Design the 12-tooth pinion that a micro servo uses to raise a model tank's gun. Heights are from the top of the servo's tower, along its shaft.

- Shaft: collar 3.9 mm across up to 1.1; neck 3.3; spline from 1.5 to 4.0, 3.9 across, 15 grooves down to 3.3, each 0.2 wide at the root with 25 degree flanks. The end is tapped M2.
- Screw: M2 x 4, head 4 across and 1.6 high.
- A pip 1.9 across and 1 high stands 5.7 from the shaft's axis.
- Mating gear: 72 teeth, module 1, 20 degrees, root radius 34.75, tip 37, teeth thinned 0.1, at 42 mm centres. Its face runs from 4.3 to 7.3.

Torque is 0.055 N m lasting and 0.16 stalled. The mesh needs 0.2 mm of backlash. The turret reaches 50 °C. We need 500 a year, and have no gear cutter and no money for moulds.

The torque must pass from a spline only 2.5 mm long into a gear made without moulds or a cutter. I print it in PETG, which stays firm at 50 °C, with the hub up so that the layers lie in the plane of the tooth load.

The teeth are 3 mm wide, 13.7 mm over the tips and thinned by 0.1 mm. Lasting load is 0.055 / 0.006 = 9.2 N, or about 12 MPa at the roots; a stall triples that and must be brief.

The socket is drilled and broached after printing. Fifteen ribs, 0.01 mm tight, fill the spline's grooves, and a plain 3.9 mm mouth sits on the collar against rocking. The 8 mm hub clears the pip by 0.75 mm and the tower by 0.3.

A 1.2 mm web takes the screw, whose head sinks into a 4.4 mm recess. A slot and a square, one layer each, let the web bridge that recess.

The model, in CadQuery:

```python
"""Pinion 12. Z runs toward the servo from the gear's outer face, which lies 7.3 above the tower: the brief's height is 7.3 - Z."""

from math import acos, asin, cos, degrees, hypot, radians, sin, sqrt, tan
import cadquery as cq

MODULE = 1
PRESSURE_ANGLE = 20
DEDENDUM = 1.25
THINNING = 0.1  # off each tooth: 0.2 of backlash in the mesh
TIP_R = 0.25
ROOT_R = 0.35
PINION_TEETH = (12, 16, 20, 24)
PINION_ADDENDUM = 0.85
PINION_FACE = 3
PINION_H = 7
HUB_D = 8
HUB_EDGE_R = 0.7
SOCKET_DEEP = 3.7  # the hub clears the servo's tower by 0.3
SOCKET_LEAD_IN = 0.3
MOUTH_DEEP = 1.2  # drilled plain; it sits on the collar, so that the tooth force doesn't rock the pinion
DRILL_POINT = 118
RIB_TIP_D = 3.4  # below the mouth, ribs fill the spline's grooves and carry the torque
SOCKET_GRIP = 0.01  # a light press on each flank and tip of the spline; the centre screw keeps it on
CHIP_ROOM = 0.3  # under the ribs, for the broach
SCREW_HOLE_D = 2.2  # clears M2
HEAD_ROOM_D = 4.4  # recess for the pinion screw's head
PINION_WEB = 1.2
LAYER = 0.1
SPLINE_D = 3.9
SPLINE_TEETH = 15
SPLINE_GROOVE_W = 0.2  # at its root, which is the neck
SPLINE_FLANK = 25
NECK_D = 3.3
SOCKET_FLOOR = PINION_H - SOCKET_DEEP


def polar(radius, angle):
    return radius * cos(radians(angle)), radius * sin(radians(angle))


def gear_outline(teeth, addendum=1):
    """Involute spur teeth, the first of them on +X."""
    pitch_r = MODULE * teeth / 2
    base, root, tip = pitch_r * cos(radians(PRESSURE_ANGLE)), pitch_r - MODULE * DEDENDUM, pitch_r + MODULE * addendum

    def involute(radius):
        angle = acos(min(base / radius, 1))
        return degrees(tan(angle) - angle)

    at_base = 90 / teeth - degrees(THINNING / (2 * pitch_r)) + involute(pitch_r)

    # The tip's rounding is centred on an involute parallel to the flank
    flank_end = hypot(base, sqrt((tip - TIP_R) ** 2 - base**2) + TIP_R)
    crest = at_base - degrees(TIP_R / base) - involute(tip - TIP_R)
    radii = [base + (tip - base) * f for f in (0, 0.2, 0.45, 0.7)] + [flank_end]
    flank = [(r, at_base - involute(r)) for r in radii]

    # The root's rounding touches the radial foot of the flank and the root circle
    foot = flank[0][1]
    foot_r = sqrt((root + ROOT_R) ** 2 - ROOT_R**2)
    gap = foot + degrees(asin(ROOT_R / (root + ROOT_R)))

    outline = cq.Workplane("XY").moveTo(*polar(root, -gap))
    for k in range(teeth):
        middle = 360 * k / teeth
        outline = (
            outline.radiusArc(polar(foot_r, middle - foot), ROOT_R)
            .lineTo(*polar(base, middle - foot))
            .spline([polar(r, middle - a) for r, a in flank[1:]], includeCurrent=True)
            .radiusArc(polar(tip, middle - crest), -TIP_R)
            .radiusArc(polar(tip, middle + crest), -tip)
            .radiusArc(polar(flank_end, middle + flank[-1][1]), -TIP_R)
            .spline([polar(r, middle + a) for r, a in flank[-2::-1]], includeCurrent=True)
            .lineTo(*polar(foot_r, middle + foot))
            .radiusArc(polar(root, middle + gap), ROOT_R)
            .radiusArc(polar(root, middle + 360 / teeth - gap), -root)
        )
    return outline.close()


def spline_outline(root_d=NECK_D, grip=0):
    """The servo's spline, a tooth on +X; with a grip, the hole that is so much tighter all round."""
    deep, lean = SPLINE_D - root_d, tan(radians(SPLINE_FLANK))
    root_w = SPLINE_GROOVE_W / 2 + (root_d - NECK_D) / 2 * lean + grip / cos(radians(SPLINE_FLANK))
    mouth_w = root_w + deep * lean
    inner, outer = root_d / 2, root_d / 2 + deep
    grooves = [cq.Location((0, 0, 0), (0, 0, 1), (k + 0.5) * 360 / SPLINE_TEETH) for k in range(SPLINE_TEETH)]
    return (
        cq.Sketch()
        .circle(SPLINE_D / 2 - grip)
        .push(grooves)
        .polygon(
            [(inner, -root_w), (outer, -mouth_w), (outer, mouth_w), (inner, root_w), (inner, -root_w)],
            mode="s",
        )
        .reset()
    )


def socket_outline():
    return spline_outline(RIB_TIP_D, SOCKET_GRIP)


teeth = PINION_TEETH[0]

outline, socket = gear_outline(teeth, PINION_ADDENDUM), socket_outline()
head_room = SOCKET_FLOOR - PINION_WEB

hub = cq.Workplane("XY").circle(HUB_D / 2).extrude(PINION_H).faces(">Z").edges().fillet(HUB_EDGE_R)
pinion = (
    outline.extrude(PINION_FACE)
    .union(hub)
    .faces(">Z")
    .workplane(origin=(0, 0, 0))
    .cskHole(SPLINE_D, SPLINE_D + 2 * SOCKET_LEAD_IN, 90, MOUTH_DEEP)
)

point_h = SPLINE_D / 2 / tan(radians(DRILL_POINT / 2))
drill_point = cq.Solid.makeCone(0, SPLINE_D / 2, point_h, cq.Vector(0, 0, PINION_H - MOUTH_DEEP - point_h))
socket_floor = cq.Workplane("XY", origin=(0, 0, SOCKET_FLOOR))
pinion = (
    pinion.cut(cq.Workplane(obj=drill_point))
    .cut(socket_floor.placeSketch(socket).extrude(SOCKET_DEEP))
    .cut(socket_floor.circle(SPLINE_D / 2).extrude(CHIP_ROOM))
    .faces("<Z")
    .workplane(origin=(0, 0, 0))
    .cboreHole(SCREW_HOLE_D, HEAD_ROOM_D, head_room)
)

# A slot and a square, one layer each, let the web bridge the recess
recess_floor = cq.Workplane("XY", origin=(0, 0, head_room))
slot = (
    recess_floor.circle(HEAD_ROOM_D / 2)
    .extrude(LAYER)
    .intersect(recess_floor.box(HEAD_ROOM_D, SCREW_HOLE_D + LAYER, LAYER, centered=(True, True, False)))
)
square = recess_floor.box(SCREW_HOLE_D + LAYER, SCREW_HOLE_D + LAYER, 2 * LAYER, centered=(True, True, False))

result = pinion.cut(slot).cut(square)
```
